- Mounts an enclosed 24 V supply on an upright in a narrow column, so that a technician can take it out from the rear with a screwdriver.
- Datum: supply's centre line x 0, its lower end z 0.
- Supply: 97 mm wide, 159 mm high, 0.48 kg. Its only fixing threads are two M3 in the face toward the upright, at z 35 and 113; screws may enter at most 4 mm.
- Upright: flat face, M4 threads at x ±55, z 35 and 113. Behind the supply's two threads it has 7.8 mm holes.
- Side walls of the column stand at x ±98.
- Static load, apart from carrying the instrument about.
- We need 200 a year.

The supply's threads face the upright, where no screwdriver reaches once it is mounted. So it is screwed to a plate first, and the plate is screwed to the upright from the rear, outside the supply's width.

That sets the outline. M4 button heads at x ±55 clear the supply's side by 2.7 mm, and 7 mm of edge beyond them makes the plate 124 mm wide. It is 96 mm high, 9 mm past the screws, and doesn't need to cover the whole supply.

Flat galvanised steel, 1.9 mm, laser-cut and tumbled; no bends and no paint. An M3 x 5 screw through it enters the supply by 3.1 mm, inside the 4 mm limit. The heads of these two screws stand behind the plate and drop into the upright's 7.8 mm holes, so the plate lies flat.

The part in CadQuery (millimetres):

```python
"""Supply plate."""

import cadquery as cq

CLEARANCE = {3: 3.4, 4: 4.5, 5: 5.5, 6: 6.6}
UPRIGHT_Z = 150
INLET_T = 1.9


def both(x):
    return -x, x


SUPPLY_HOLES = (UPRIGHT_Z + 35, UPRIGHT_Z + 113)
SUPPLY_SCREWS = [(0, z - UPRIGHT_Z) for z in SUPPLY_HOLES]
SUPPLY_PLATE_SCREWS = [(x, z - UPRIGHT_Z) for x in both(55) for z in SUPPLY_HOLES]

# comes out to the rear with the supply on it
plate = (
    cq.Workplane("XZ")
    .moveTo(0, sum(SUPPLY_HOLES) / 2 - UPRIGHT_Z)
    .rect(124, 96)
    .extrude(INLET_T)
    .edges("|Y")
    .fillet(3)
)
plate = (
    plate.cut(cq.Workplane("XZ").pushPoints(SUPPLY_SCREWS).circle(CLEARANCE[3] / 2).extrude(INLET_T))
    .cut(cq.Workplane("XZ").pushPoints(SUPPLY_PLATE_SCREWS).circle(CLEARANCE[4] / 2).extrude(INLET_T))
)

result = plate
```
